- Turns a water cannon about its upright axis, driven by a worm, in a grease-filled case. 120 are needed a year.
- Datum: the wheel's axis, and the top face of the circlip that carries the wheel (z 0). The circlip is 3 mm thick and reaches 109 mm across.
- Shaft: 95 mm, with a 10 x 8 x 25 mm key standing 3 mm proud, from z 1.5 to 26.5.
- The inner ring of a 95 x 130 x 18 bearing rests on top, at z 29. It is 106 mm across; the seal and outer ring round it stand still.
- Worm: hardened steel, single start, right-hand, module 2, pressure angle 14.5°, pitch diameter 24 mm. Its axis is at z 8, 100.3 mm from the wheel's.
- Case: 184 mm bore, floor at z -4 outside a diameter of 126 mm.
- End stop: an M6 cap screw in the wheel, 73 mm out, a quarter turn clockwise from the key seen from above, its head seated at z 18.
- Torque: 42 N m, peak 84. The jet adds none.

Worm and centre distance leave one tooth count: 88, on a pitch diameter of 176.6 mm. The tips reach 180.6 mm and clear the case by 1.7 mm all round.

Phosphor bronze runs well against a hardened worm. At 42 N m the teeth carry 42 / 0.0883 = 476 N. With no jet load on the axis I accept point contact and hob plain helical teeth, without a throat. The face is 20 mm wide and centred on the worm.

The teeth run from z -2 to 18, so a recess 114 mm wide and 2 mm deep lets the wheel down over the circlip. An 11 mm hub of 108 mm fills the height up to the bearing, and the wheel can't shift along the shaft. With a square edge the hub would reach 1 mm past the bearing's inner ring all round, and rub on the fixed seal and outer ring. A 2 mm chamfer on its top edge narrows its face to 104 mm, 1 mm inside the ring's rim, and ends above the key.

The keyway is broached, 10 mm wide. At peak the key's 15 mm of straight flank carries 84 / 0.0475 = 1,770 N, or 39 MPa. The stop's M6 thread is 12 mm deep in the tooth band's top face.

The model, in CadQuery:

```python
"""Pan worm wheel. Here z 0 is the underside of the teeth, 2 mm below the brief's datum."""

import math
import cadquery as cq

PITCH = {3: 0.5, 4: 0.7, 5: 0.8, 6: 1.0, 8: 1.25, 10: 1.5, 12: 1.75, 16: 2.0}  # ISO metric coarse
CORE = {3: 2.5, 4: 3.3, 5: 4.2, 6: 5, 8: 6.8, 10: 8.5, 12: 10.2, 16: 14}
DECK_Z = 482
KEY_W = 10
KEY_RISE = 3.3
BASE_H = 36
SWIVEL_D = 95
PAN_CASE_Z = DECK_Z + BASE_H
PAN_CASE_H = 44
PAN_WORM_Z = PAN_CASE_Z + PAN_CASE_H / 2
PAN_BEARINGS_Z = (561, 612)
MODULE = 2
WORM_D = 24
WHEEL_FACE = 20
BACKLASH = 0.25
PAN_TEETH = 88
PAN_HUB_D = 108
HUB_CHAMFER = 2  # keeps the hub's face within the bearing's inner ring
PRESSURE_ANGLE = 14.5  # two teeth always share the load
LEAD_ANGLE = math.degrees(math.asin(MODULE / WORM_D))
FACE_MODULE = MODULE / math.cos(math.radians(LEAD_ANGLE))
WORM_LEAD = math.pi * FACE_MODULE


def polar(r, degrees):
    return r * math.cos(math.radians(degrees)), r * math.sin(math.radians(degrees))


def tapped(part, places, z, d, depth):
    """Blind threads; the core hole runs three pitches deeper."""
    top = cq.Workplane("XY", origin=(0, 0, z)).pushPoints(places)
    thread = top.circle(d / 2).extrude(-depth)
    core = (
        cq.Workplane("XY", origin=(0, 0, z))
        .pushPoints(places)
        .circle(CORE[d] / 2)
        .extrude(-(depth + 3 * PITCH[d]))
    )
    return part.cut(thread).cut(core)


def hub_keyway(d, w=KEY_W):
    return cq.Workplane("XY").box(d / 2 + KEY_RISE, w, 800, centered=(False, True, True))


WHEEL_RECESS = (114, 2)
PAN_WHEEL_Z = PAN_WORM_Z - WHEEL_FACE / 2
PAN_RANGE = 90
PAN_STOPS = [polar(73, 270 + k * (PAN_RANGE + 13)) for k in (0, 1, -1)]  # a screw head on the worm wheel meets two under the housing, 5 degrees past the range


def gear_outline(teeth, first):
    """Involute teeth; the first is centred on that angle."""
    pitch = FACE_MODULE * teeth / 2
    angle = math.atan(math.tan(math.radians(PRESSURE_ANGLE)) * FACE_MODULE / MODULE)
    base, root, tip = pitch * math.cos(angle), pitch - 1.25 * MODULE, pitch + MODULE

    def half(r):
        at = math.acos(min(base / r, 1))
        return math.degrees((WORM_LEAD / 2 - BACKLASH) / (2 * pitch) + math.tan(angle) - angle - math.tan(at) + at)

    outline = cq.Workplane("XY").moveTo(*polar(root, first - half(root)))
    for k in range(teeth):
        mid = first + 360 * k / teeth
        outline = (
            outline
            .threePointArc(polar(pitch, mid - half(pitch)), polar(tip, mid - half(tip)))
            .lineTo(*polar(tip, mid + half(tip)))
            .threePointArc(polar(pitch, mid + half(pitch)), polar(root, mid + half(root)))
            .lineTo(*polar(root, mid + 360 / teeth - half(root)))
        )
    return outline.close()


def worm_wheel(teeth, d, hub_d, hub, key):
    """Right-hand helical teeth from z = 0 to the face width, and a hub above them."""
    twist = math.degrees(WHEEL_FACE * math.tan(math.radians(LEAD_ANGLE)) / (FACE_MODULE * teeth / 2))
    boss = (
        cq.Workplane("XY", origin=(0, 0, WHEEL_FACE))
        .circle(hub_d / 2)
        .extrude(hub)
        .faces(">Z")
        .edges()
        .chamfer(HUB_CHAMFER)
    )
    return (
        gear_outline(teeth, -twist / 2)
        .twistExtrude(WHEEL_FACE, twist)
        .union(boss)
        .cut(cq.Workplane("XY").circle(d / 2).extrude(WHEEL_FACE + hub))
        .faces(">Z")
        .edges(cq.selectors.RadiusNthSelector(0))
        .chamfer(0.5)
        .cut(hub_keyway(d, key))
    )


part = worm_wheel(PAN_TEETH, SWIVEL_D, PAN_HUB_D, PAN_BEARINGS_Z[0] - PAN_WHEEL_Z - WHEEL_FACE, KEY_W)
part = tapped(part, PAN_STOPS[:1], WHEEL_FACE, 6, 12)

recess_d, recess_depth = WHEEL_RECESS
result = part.cut(cq.Workplane("XY").circle(recess_d / 2).extrude(recess_depth))
```
